- Carries a finger's push from a front button to a mains switch deep in the case, and must insulate.
- Datum: the button's axis, with y = 0 at the floor of its socket. The socket is 3.21 mm square and 5 deep; the button's back is at y = 5.
- Switch stem: 3.3 mm square, tip at y = 129.5, axis 12 mm lower. Button and stem must also move together on the return stroke.
- Stroke 3 mm, push 10 N.
- A steel plate at y = 57 to 58 has a guide window 8.8 wide and 6.4 high on the button's axis.
- An open cartridge door comes within 3.5 mm below that axis, ahead of the plate. The case wall is 12 mm to the left.
- Flame class V-0.
- One per computer, 30,000 a year.

Insulation and the cranked path both point to a moulding, in V-0 ABS. The open door limits the height: at 5.6 mm the rod clears it by 0.7 mm. With 8 mm width it has 0.4 mm play all round in the window.

It runs straight through the window, then drops 12 mm in two bends of 20 mm radius. That offset bends it: 10 N x 12 mm = 120 N mm. An H section with 1.5 mm web and flanges has a section modulus of about 38 mm³, so the stress is only 3 MPa, and the walls stay even for moulding.

The front ends in a 3.3 mm square peg for the button. The rear has a round boss, 7.2 mm across, with a 3.21 mm square socket 5 mm deep. Both fits are 0.09 mm tight, so the switch's spring brings everything back.

CAD program (FreeCAD, mm):

```python
"""Power rod. Here the button's axis is at x = 0, z = 62, and the floor of its socket, the brief's y = 0, is at y = 5.5."""

import math

import FreeCAD as App
import Part
from FreeCAD import Vector

BUTTON_L = 12
STEM = 3.3
STEM_SOCKET = 3.21
STEM_IN = 5
POWER_Z = 62
POWER_FACE = -1.5
ROD_W = 8
ROD_H = 5.6
ROD_WALL = 1.5
SWITCH_Y = 150
SWITCH_Z = 50
SWITCH_STEM_L = 15
BEND_R = 20
TAPER = 0.6

tip, end = POWER_FACE + BUTTON_L - STEM_IN, SWITCH_Y - SWITCH_STEM_L + STEM_IN

# The rod runs level, slopes down from the button to the switch, and runs level again.
slope = math.atan2(POWER_Z - SWITCH_Z, 106 - 78)
tangent = BEND_R * math.tan(slope / 2)
bend_1 = (78 - tangent, POWER_Z - BEND_R)
bend_2 = (106 + tangent, SWITCH_Z + BEND_R)


def bend_points(x, side):
    """Start, middle and end of both bends, at a height side above the centre line."""
    r1, r2 = BEND_R + side, BEND_R - side
    first = [Vector(x, bend_1[0] + r1 * math.sin(a), bend_1[1] + r1 * math.cos(a)) for a in (0, slope / 2, slope)]
    second = [Vector(x, bend_2[0] - r2 * math.sin(a), bend_2[1] - r2 * math.cos(a)) for a in (slope, slope / 2, 0)]
    return first + second


def outline(x, high, inset, grow=0):
    """The rod's side view at x, grown all round."""
    y0, y1 = tip + 6 + inset - grow, end - 7 - inset + grow
    half = high / 2 + grow
    top, bottom = bend_points(x, half), bend_points(x, -half)
    start_low, start_high = Vector(x, y0, POWER_Z - half), Vector(x, y0, POWER_Z + half)
    end_low, end_high = Vector(x, y1, SWITCH_Z - half), Vector(x, y1, SWITCH_Z + half)
    curves = [
        Part.LineSegment(start_low, start_high),
        Part.LineSegment(start_high, top[0]),
        Part.Arc(top[0], top[1], top[2]),
        Part.LineSegment(top[2], top[3]),
        Part.Arc(top[3], top[4], top[5]),
        Part.LineSegment(top[5], end_high),
        Part.LineSegment(end_high, end_low),
        Part.LineSegment(end_low, bottom[5]),
        Part.Arc(bottom[5], bottom[4], bottom[3]),
        Part.LineSegment(bottom[3], bottom[2]),
        Part.Arc(bottom[2], bottom[1], bottom[0]),
        Part.LineSegment(bottom[0], start_low),
    ]
    return Part.Wire([curve.toShape() for curve in curves])


def half_rod(high, inset, start, taper):
    grow = -ROD_W / 2 * math.tan(math.radians(taper))
    wires = [outline(start, high, inset), outline(start + ROD_W / 2, high, inset, grow)]
    return Part.makeLoft(wires, True, True)


rod = half_rod(ROD_H, 0, 0, TAPER).cut(half_rod(ROD_H - 2 * ROD_WALL, 2, ROD_WALL / 2, -TAPER))
rod = rod.fuse(rod.mirror(Vector(0, 0, 0), Vector(1, 0, 0)))
rod = rod.fuse(Part.makeBox(STEM, 7, STEM, Vector(-STEM / 2, tip, POWER_Z - STEM / 2)))
rod = rod.fuse(Part.makeCylinder(3.6, 7.5, Vector(0, end, SWITCH_Z), Vector(0, -1, 0)))
rod = rod.cut(
    Part.makeBox(
        STEM_SOCKET, STEM_IN, STEM_SOCKET, Vector(-STEM_SOCKET / 2, end - STEM_IN, SWITCH_Z - STEM_SOCKET / 2)
    )
)

result = rod.removeSplitter()
Part.show(result)
```
